Housing for a propeller motor under seawater, hung from a steering tube; 48 a year. Lengths run aft from where the propeller's and steering axes cross. The stator, 115 mm across and 50 long, starts at 38 and must shed its heat to the sea. A 15 x 32 x 9 bearing sits ahead of it, up to 27. A lid with a 98 mm spigot and six M4 screws at 55.5 mm radius closes the front at -36; a tail with 115 and 117 mm spigots and four radial M4 screws at 110 closes the rear at 116. The steering tube, 25 mm with a 15.4 mm bore for leads, has a 52 mm flange 58.5 mm above the axis, with four M5 at 20 mm radius. A skeg takes four M5 below, at ±21, 16° to each side. Thrust is 300 N; a strike bends the flange's joint with 169 N·m.

Stator and front bearing must be concentric, or the rotor rubs. I turn the body from 6061-T6 and bore both seats, and the tail's, in one chucking. Aluminium also leads the heat through a 6.5 mm wall into the sea.

The outside is a plain 128 mm cylinder. A web from 16 to 27 holds the bearing, whose seat is 0.4 mm longer than the bearing so that it can float. Four 22 mm holes in the web lead the wires into a 98 mm chamber under the steering tube.

On top, a flat 53 mm seat is sunk 5.5 mm, with a 25.2 mm pilot and a 15 mm way for the leads. The strike loads its worst screws with about 1.9 kN each; their threads are 7.3 mm deep and stay blind above the chamber.

The tail's mouth is 117 mm and slopes down to 115. Its O-ring thus passes the screw holes loosely and is squeezed only beyond them.

CAD program (build123d, mm):

```python
"""Pod body; z runs aft from where the two axes cross, and -x is up. The stator's seat and the front bearing's are bored together; the leads pass the web into the chamber under the stock."""

from math import cos, radians, sin
from build123d import *

UP = (Align.CENTER, Align.CENTER, Align.MIN)
DOWN = (Align.CENTER, Align.CENTER, Align.MAX)
SIDES = (-1, 1)  # port, starboard
PITCH = {3: 0.5, 4: 0.7, 5: 0.8, 6: 1, 8: 1.25, 10: 1.5}  # ISO 261
CLEAR = {3: 3.4, 4: 4.5, 5: 5.5, 6: 6.6, 8: 9, 10: 11}  # ISO 273, medium
LEAD_IN = 0.5
STOCK_D = 25
STOCK_TUBE = (25.4, 5)
POD_D = 128
POD_Z = (-36, 116)
POD_MOTOR = dict(d=115, stack=50, long=63, gap_d=87, bore=72, rim=2.8, slots=24, poles=28, z=38)
BOND_LINE = 0.05
CHAMBER_D, WEB_Z, WEB_HOLES = 98, (16, 27), (22, 37)  # the web's four holes: diameter, and radius of their circle
LID_SCREW_R = 55.5
TAIL_SCREW_Z = 110
TAIL_MOUTH, TAIL_RAMP = 117, (104.3, 107)  # the O-ring passes clear of the screw holes, and is squeezed on a slope of 20 degrees
LID_LEAD = (99.6, 2.2)
FRONT_BEARING = (15, 32, 9, 20.4)
FRONT_FLOAT = 0.4  # the front bearing slides, so that the aft one alone takes the thrust
FLANGE_D = 52
FLANGE_SCREW_R = 20
FLANGE_SINK = 5.5
STOCK_PILOT = 3
SKEG_SCREW_Z, SKEG_SCREW_TURN = (-21, 21), 16  # either side of the fin, where the wall is thick
TAPPED = dict(leg=14, base=10, post=9.5, cover=9, flange=7.3, skeg=9.5, lid=9.5, anode=14, tail=6.8, retainer=9.5, dome=6.5, roof=10, cap=6)  # depths of blind threads
FLIP = Rot(180, 0, 0)
AFT = Rot(0, 90, 0)  # lays a piece's z along x


def rod(d, z0, z1, mode=Mode.ADD):
    """A cylinder along z, at each of the current places."""
    with Locations((0, 0, min(z0, z1))):
        Cylinder(d / 2, abs(z1 - z0), align=UP, mode=mode)


def drill(places, d, deep, over=1):
    """Holes that go in against each place's z."""
    with Locations(*places):
        rod(d, over, -deep, Mode.SUBTRACT)


def core_depth(d, deep):
    """How far the tap drill goes under a blind thread."""
    return deep + 2.5 * PITCH[d]


def tap(places, d, deep):
    """Blind threads with the rest of their drilled holes."""
    drill(places, d, deep)
    drill(places, d - PITCH[d], core_depth(d, deep))


def countersink(places, d, deep):
    """Clearance holes for ISO 10642 screws."""
    drill(places, CLEAR[d], deep)
    with Locations(*places):
        Cone(0.12 * d, 1.12 * d, d, align=DOWN, mode=Mode.SUBTRACT)


def stepped(z, *seats, bore=False):
    """A contour of (diameter, z) that starts at z and runs along seats (diameter, end); each proud corner has a lead-in."""
    out, points = -1 if bore else 1, []
    for k, (d, end) in enumerate(seats):
        a, b = (min(LEAD_IN, max(0, out * (d - seats[i][0]) / 4)) if 0 <= i < len(seats) else LEAD_IN for i in (k - 1, k + 1))
        points += [(d - 2 * a * out, z), (d, z + a)][a == 0:] + [(d, end - b), (d - 2 * b * out, end)][b == 0:]
        z = end
    return points


def turned(outside, inside=(), mode=Mode.ADD):
    """Revolves two contours of (diameter, z), each rising in z; (diameter, z, r) is reached by an arc that bulges outward."""
    inside = inside or [(0, outside[0][1]), (0, outside[-1][1])]
    with BuildSketch(Plane.XZ) as sketch:
        with BuildLine():
            for a, b in [*zip(outside, outside[1:]), *zip(inside, inside[1:]), (outside[0], inside[0][:2]), (outside[-1], inside[-1][:2])]:
                ends = (a[0] / 2, a[1]), (b[0] / 2, b[1])
                if len(b) > 2:
                    RadiusArc(*ends, -b[2])
                elif ends[0] != ends[1]:
                    Line(*ends)
        make_face()
    revolve(sketch.sketch, Axis.Z, mode=mode)


def at(points, z=0):
    """Upright places at points (x, y)."""
    return [Pos(p[0], p[1], z) for p in points]


def around(count, r, start=0):
    """Points (x, y) on a circle."""
    return [(r * cos(radians(start + k * 360 / count)), r * sin(radians(start + k * 360 / count))) for k in range(count)]


def radial(count, d, z, start=0):
    """Places that look out of a cylinder about z."""
    return [Rot(0, 0, start + k * 360 / count) * Pos(d / 2, 0, z) * AFT for k in range(count)]


def within(frames, places):
    """Each of the places in each of the frames."""
    return [frame * place for frame in frames for place in places]


FLANGE_Z = POD_D / 2 - FLANGE_SINK  # above the pod's axis
STOCK_BORE = STOCK_TUBE[0] - 2 * STOCK_TUBE[1]
ABOVE = Rot(0, -90, 0)  # a frame on the pod's axis whose z looks up
FLANGE_SCREWS = at(around(4, FLANGE_SCREW_R, 45))
POD_BORE = POD_MOTOR["d"] + BOND_LINE
POD_SEAT = ABOVE * Pos(0, 0, FLANGE_Z)
POD_SEAT_STEPS = [(FLANGE_D + 1, 0), (STOCK_D + 0.2, STOCK_PILOT + LEAD_IN), (round(STOCK_BORE), POD_D / 8)]  # spot face, pilot, way for the leads
SKEG_SCREWS = [radial(1, POD_D, z, side * SKEG_SCREW_TURN)[0] for z in SKEG_SCREW_Z for side in SIDES]
LID_SCREWS = [Pos(x, y, POD_Z[0]) * FLIP for x, y in around(6, LID_SCREW_R, 30)]
TAIL_SCREWS = radial(4, POD_D - 0.4, TAIL_SCREW_Z, 45)
WEB_WINDOWS = at(around(4, WEB_HOLES[1], 45), WEB_Z[1])
FRONT_SEAT_Z = WEB_Z[1] - FRONT_BEARING[2]
POD_BODY = (stepped(POD_Z[0], (POD_D, POD_Z[1])),
            [(LID_LEAD[0], POD_Z[0]),
             *stepped(POD_Z[0] + LID_LEAD[1] - LEAD_IN, (CHAMBER_D, WEB_Z[0]), (FRONT_BEARING[1] - 6, FRONT_SEAT_Z - FRONT_FLOAT), (FRONT_BEARING[1], WEB_Z[1]),
                      (POD_BORE - 1.2 * POD_MOTOR["rim"], POD_MOTOR["z"]), (POD_BORE, TAIL_RAMP[0] + LEAD_IN), bore=True)[1:-1],
             *stepped(TAIL_RAMP[1] - LEAD_IN, (TAIL_MOUTH, POD_Z[1]), bore=True)[1:]])

with BuildPart() as body:
    turned(*POD_BODY)
    drill(WEB_WINDOWS, WEB_HOLES[0], WEB_Z[1] - WEB_Z[0])
    for d, deep in POD_SEAT_STEPS:
        drill([POD_SEAT], d, deep, over=FLANGE_SINK + 1)
    tap(within([POD_SEAT], FLANGE_SCREWS), 5, TAPPED["flange"])
    tap(SKEG_SCREWS, 5, TAPPED["skeg"])
    tap(LID_SCREWS, 4, TAPPED["lid"])
    countersink(TAIL_SCREWS, 4, (POD_D - TAIL_MOUTH) / 2 + 1)
    drill(TAIL_SCREWS, 2.24 * 4, 0)

result = body.part
```
